The laser scanner on top of a patrol robot needs a firm stand on the deck plate under its housing. A channel-shaped saddle, fixed to the scanner, comes down over the stand when the housing is lowered. The saddle is 68 mm wide inside, and its web hangs 109 mm above the plate. It has two slots in each side for M5 screws, 66 mm above the plate and 22 mm ahead of and behind the scanner's axis; the screws come in from outside, where no hand reaches behind. The plate has four M4 threads, 26 mm fore and aft of that axis and 18 mm to each side. The scanner weighs 1 kg, with its centre about 155 mm above the plate, and a struck step shakes it with 6 g, or 60 N. One per robot, 120 a year, in a dry space.

The saddle dictates two upright faces 68 mm apart, and a U folded from one sheet gives them with no weld. I use 5052-H32, which bends without cracking, 3.04 mm thick, with an inside radius of one thickness.

The U is 76 mm long and its legs reach 76 mm above the plate, well below the saddle's web. In each leg two 6.4 mm holes take pressed-in M5 nuts, so the screws need no hand behind them. The saddle's slots then set the height. Four 4.5 mm holes in the base meet the plate's threads.

A 60 N push sideways, 155 mm up, makes a couple of 9.3 / 0.068 = 137 N between the legs. It bends the base, 16 mm from leg to screws, with 2.2 N m; the legs' own bending adds at most 30 N × 66 mm = 2 N m. Over 103 mm³ that is 41 MPa, about a fifth of the yield. Laser cutting and two folds need no special tools, only a tall gooseneck punch from stock for the second fold: the legs are longer than the base is wide, and the first one would strike a straight punch.

The part in FreeCAD (millimetres):

```python
"""Lidar bracket. The origin is the robot's: the scanner's axis stands at x = 186, y = 0, the plate's top lies at z = 352, and ahead is -x."""

import FreeCAD as App
import Part
from FreeCAD import Vector

DOWN = Vector(0, 0, -1)
BOTH = (-1, 1)
CLEAR = {3: 3.4, 4: 4.5, 5: 5.5, 6: 6.6, 8: 9}  # ISO 273
CLINCH_HOLE = 6.4


def corners(dx, dy, x=0, y=0):
    return [(x + i * dx, y + j * dy) for i in BOTH for j in BOTH]


WALL = 4
DECK_Z = 356
LIDAR_X = 186
PLATE_Z = DECK_Z - WALL
BRACKET_T, BRACKET_L, BRACKET_W, BRACKET_TOP = 3.04, 38, 34, 428
SADDLE_SCREWS = [(LIDAR_X + i * 22, 418) for i in BOTH]
BRACKET_SCREWS = corners(26, 18, LIDAR_X)


def rounded_block(l, w, bottom, top, r):
    """A block of half length l and half width w about the scanner's axis, its two long bottom edges rounded."""
    block = Part.makeBox(2 * l, 2 * w, top - bottom, Vector(LIDAR_X - l, -w, bottom))
    edges = [e for e in block.Edges
             if abs(e.CenterOfMass.z - bottom) < 1e-6 and abs(abs(e.CenterOfMass.y) - w) < 1e-6]
    return block.makeFillet(r, edges)


# The section of a bent sheet; inside radii are one thickness.
outside = rounded_block(BRACKET_L, BRACKET_W, PLATE_Z, BRACKET_TOP, 2 * BRACKET_T)
inside = rounded_block(BRACKET_L + 1, BRACKET_W - BRACKET_T, PLATE_Z + BRACKET_T, BRACKET_TOP + 1, BRACKET_T)
bracket = outside.cut(inside)

holes = [Part.makeCylinder(CLEAR[4] / 2, BRACKET_T + 2, Vector(x, y, PLATE_Z + BRACKET_T + 1), DOWN)
         for x, y in BRACKET_SCREWS]
holes += [Part.makeCylinder(CLINCH_HOLE / 2, 2 * BRACKET_W + 2, Vector(x, -BRACKET_W - 1, z), Vector(0, 1, 0))
          for x, z in SADDLE_SCREWS]
bracket = bracket.cut(holes)

result = bracket.removeSplitter()
Part.show(result)
```
